- A kitchen unit for the cabin of a see-through model hull, seen from outside beside figures about 120 tall.
- Datum: the middle of the unit's back edge, on the floor.
- The hull is a tube with a bore radius of 117. Its axis runs parallel to the back edge, 84 in front of it and 70 above the floor.
- Cross walls close the bay about 150 to either side. A table's edge stands 55 in front of the back.
- Two loose cupboard doors, 34 x 34 x 1.5, are bonded to a wall cupboard's front. That front is 26 from the back. The doors' centres are 115.5 up and 17.5 either side of a line 46 right of the middle.
- No load, but it should add little weight.
- Dry, in sunlight. 3 a year.

This piece only has to look right and weigh little. At three a year I print counter, back panel, wall cupboard and monitor as one piece in resin and paint it. That saves gluing small parts in a jig.

The counter is 190 long, 34 deep and 66 high, with a worktop that overhangs by 2 at the front and ends. It is hollow and open underneath, with 2 mm walls, which saves resin and lets it drain after printing. Five raised panels, 1 proud, read as cupboard fronts.

The back panel carries the wall cupboard up to 136. There the back edge is 107 from the hull's axis, so it clears the 117 bore by 10. The cupboard's opening is 64 x 36, and the two doors overlap it at both sides and on top. The worktop's front edge lies 36 from the back, which leaves 19 to the table.

CAD program (CadQuery, mm):

```python
"""Galley. Counter, back panel, wall unit and monitor; the back is at y = 0."""

import cadquery as cq

LOW = (True, True, False)
COUNTER, WALL_UNIT, GALLEY_BACK, GALLEY_WALL = (190, 34, 66), (88, 26, 44), 136, 2
WALL_UNIT_X = 46
MONITOR = (36, 3, 30)
MONITOR_AT = (52, -30)


def back_box(length, depth, height, x=0, y=0, z=0):
    """Box centred on x, with its back at y and its underside at z."""
    return cq.Workplane("XY", origin=(x, y - depth / 2, z)).box(length, depth, height, centered=LOW)


galley = (
    back_box(*COUNTER)
    .cut(back_box(*(size - 2 * GALLEY_WALL for size in COUNTER), y=-GALLEY_WALL))
    .union(back_box(COUNTER[0] + 4, COUNTER[1] + 2, GALLEY_WALL, z=COUNTER[2]))
)

doors = (
    cq.Workplane("XY", origin=(0, -COUNTER[1], 8))
    .rarray(36, 1, 5, 1)
    .box(32, 2, 50, centered=LOW)
)
galley = galley.union(doors)

wall_unit_z = GALLEY_BACK - WALL_UNIT[2]
galley = (
    galley
    .union(back_box(WALL_UNIT[0], 3, GALLEY_BACK - COUNTER[2], x=WALL_UNIT_X, z=COUNTER[2]))
    .union(back_box(*WALL_UNIT, x=WALL_UNIT_X, z=wall_unit_z))
    .cut(
        back_box(
            WALL_UNIT[0] - 4 * GALLEY_WALL - 16,
            WALL_UNIT[1],
            WALL_UNIT[2] - 4 * GALLEY_WALL,
            x=WALL_UNIT_X,
            y=-3,
            z=wall_unit_z + GALLEY_WALL,
        )
    )
)

monitor_x, monitor_y = MONITOR_AT
monitor_z = COUNTER[2] + GALLEY_WALL
screen = (
    cq.Workplane("XY", origin=(monitor_x, monitor_y - MONITOR[1], monitor_z + 3))
    .box(MONITOR[0] - 6, 2, MONITOR[2] - 6, centered=LOW)
)
monitor = back_box(*MONITOR, x=monitor_x, y=monitor_y, z=monitor_z).cut(screen)

result = galley.union(monitor)
```
